The control panel of a benchtop soldering robot needs a facing round its display and keys. The panel is painted steel sheet. Measure x from its centreline and y down from its upper edge, taken as a sharp corner; the bend there, 3 mm in outside radius, runs down to y = 5.3.

- Display: 52.6 x 39.6 mm, centred at (-11.5, 30), standing 0.4 mm above the steel. Its window in the steel is 53 x 40 mm.
- Keys: 20 silicone keys, 10 mm square, standing 1.5 mm above the steel. Eighteen stand at x = 53, 69.5, 82.5, 95.5, 108.5 and 125, in rows at y = 16.5, 30 and 43.5. Two more are at x = 39, y = 23 and 37.
- All keys come through one opening in the steel, x 33.5 to 130.5 and y 11 to 49.
- Three standoffs for the circuit board are pressed through the steel at x = -43, 24 and 135, y = 30. Their open ends, 4.2 mm across, lie flush with its face and must be covered.

Keep within x = ±150, clear of the start buttons, and y 5.5 to 58, on the flat. Fingers and flux cleaner touch it daily. We need 200 a year.

The steel has one large opening for all the keys, so this piece must fill the gaps between them and hide the edge. PET film stands up to fingers and cleaner, and a laser cuts all 21 windows without a die, which 200 a year would hardly repay.

At 0.5 mm thick it stands 0.1 mm above the display, which protects the glass, and leaves the keys 1 mm proud to press. Key windows are 10.6 mm square, so each key has 0.3 mm a side and doesn't rub. The narrowest bars between keys are then 13 - 10.6 = 2.4 mm.

The film is glued to the steel. Its outline, 184 x 48 mm, leaves at least 4 mm of glued rim outside the openings. It also covers the three standoffs, and reaches 0.9 mm past the outer two.

CAD program (CadQuery, mm):

```python
"""Panel bezel. x = 0 is the panel's centreline and y = 0 its upper edge; y runs up, so the brief's y is negative here. z = 0 is the face of the steel."""

import cadquery as cq

PANEL_MID = -30
LCD_X, LCD_SIZE = -11.5, (53, 40)
PANEL_KEY = 10
PANEL_KEYS = [(x, PANEL_MID + 13.5 * k) for x in (53, 69.5, 82.5, 95.5, 108.5, 125) for k in (-1, 0, 1)] + [(39, PANEL_MID + 7), (39, PANEL_MID - 7)]
THICKNESS = 0.5

plate = (
    cq.Workplane("XY", origin=(-46, PANEL_MID - 24, 0))
    .box(138 + 46, 48, THICKNESS, centered=False)
    .edges("|Z")
    .fillet(1)
)

lcd_window = (
    cq.Workplane("XY")
    .center(LCD_X, PANEL_MID)
    .rect(*LCD_SIZE)
    .extrude(THICKNESS)
    .edges("|Z")
    .fillet(1)
)

key_windows = (
    cq.Workplane("XY")
    .pushPoints(PANEL_KEYS)
    .rect(PANEL_KEY + 0.6, PANEL_KEY + 0.6)
    .extrude(THICKNESS)
    .edges("|Z")
    .fillet(1.3)
)

result = plate.cut(lcd_window).cut(key_windows)
```
